Each wheel of our mixer has a centre made of two identical pieces, set back to back; design that piece. A machine takes four, so we need 6,000 a year.

The datum is the wheel's middle plane, where the two pieces meet. On the axis is a steel hub tube, 38 mm outside, reaching 33 mm to each side. The solid rubber tyre is 305 mm in diameter and is stretched on over the rim. Its bead is wedge-shaped: about 10 mm wide at 182 mm diameter, 39 mm at 197 mm and 45 mm at 210 mm, where the rim should end. The two pieces together must hold it from both sides.

Allow 1,115 N on a wheel, perhaps three times that off a kerb, and side loads when the machine is turned on the spot. It lives in mud and wet cement.

Six thousand a year pays for a press tool, so the disc is a round blank of 1.5 mm DC01, drawn in one stroke and then pierced. DC01 draws well. The tightest bend has a 6 mm centre-line radius, four times the sheet.

- **Middle:** a flat ring lies on the datum plane, where the two discs touch and are welded.
- **Toward the hub:** the sheet dishes out to 23 mm from the plane. The pair therefore holds the hub at two places 46 mm apart, which resists side loads far better than one flat web. The 38.2 mm hole slips over the tube for welding.
- **Toward the rim:** the sheet flares out along the bead's side and ends at 210 mm diameter. Two flares make the tyre's channel.

Six 18 mm holes on a 155 mm circle lie in the flat, except that their outer edges run about 2 mm into the bend of the flare. They are pierced after forming so that they stay round. The welded wheel is painted before the tyre goes on.

The part in CadQuery (millimetres):

```python
"""Wheel disc."""

import math

import cadquery as cq

RIM_D, DISC_T, DISC_HOLE, DISC_PCD, DISC_HOLES = 210, 1.5, 18, 155, 6
DISC_LINE, DISC_RADII = [(19.1, 23), (32, 23), (50, 14), (61, 0.75), (88, 0.75), (98, 20), (107, 24)], [30, 30, 8, 6, 6]


def folded(points, thickness, radii):
    """Section of sheet along a centre line, with centre-line bend radii."""
    pts = [cq.Vector(*p) for p in points]
    dirs = [(b - a).normalized() for a, b in zip(pts, pts[1:])]
    normals = [cq.Vector(-d.y, d.x) for d in dirs]

    def side(offset):
        """Start, bends (start, middle, end of each arc) and end of one face of the sheet."""
        bends = []
        for i, r in enumerate(radii):
            u, v = dirs[i], dirs[i + 1]
            turn = math.copysign(1, u.x * v.y - u.y * v.x)
            inward = (v - u).normalized()
            centre = pts[i + 1] + inward * (r / math.cos(u.getAngle(v) / 2))
            face_r = r - turn * offset
            bends.append(
                [
                    (centre - n * face_r).toTuple()[:2]
                    for n in (normals[i] * turn, inward, normals[i + 1] * turn)
                ]
            )
        start = (pts[0] + normals[0] * offset).toTuple()[:2]
        end = (pts[-1] + normals[-1] * offset).toTuple()[:2]
        return start, bends, end

    start, bends, end = side(thickness / 2)
    back_start, back_bends, back_end = side(-thickness / 2)

    section = cq.Workplane("XZ").moveTo(*start)
    for a, middle, b in bends:
        section = section.lineTo(*a).threePointArc(middle, b)
    section = section.lineTo(*end).lineTo(*back_end)
    for a, middle, b in reversed(back_bends):
        section = section.lineTo(*b).threePointArc(middle, a)
    return section.lineTo(*back_start).close()


disc = folded(DISC_LINE, DISC_T, DISC_RADII).revolve(360, (0, 0), (0, 1))
disc = disc.intersect(cq.Workplane("XY").circle(RIM_D / 2).extrude(RIM_D / 2, both=True))

holes = (
    cq.Workplane("XY")
    .polarArray(DISC_PCD / 2, 0, 360, DISC_HOLES)
    .circle(DISC_HOLE / 2)
    .extrude(RIM_D / 2, both=True)
)

result = disc.cut(holes)
```
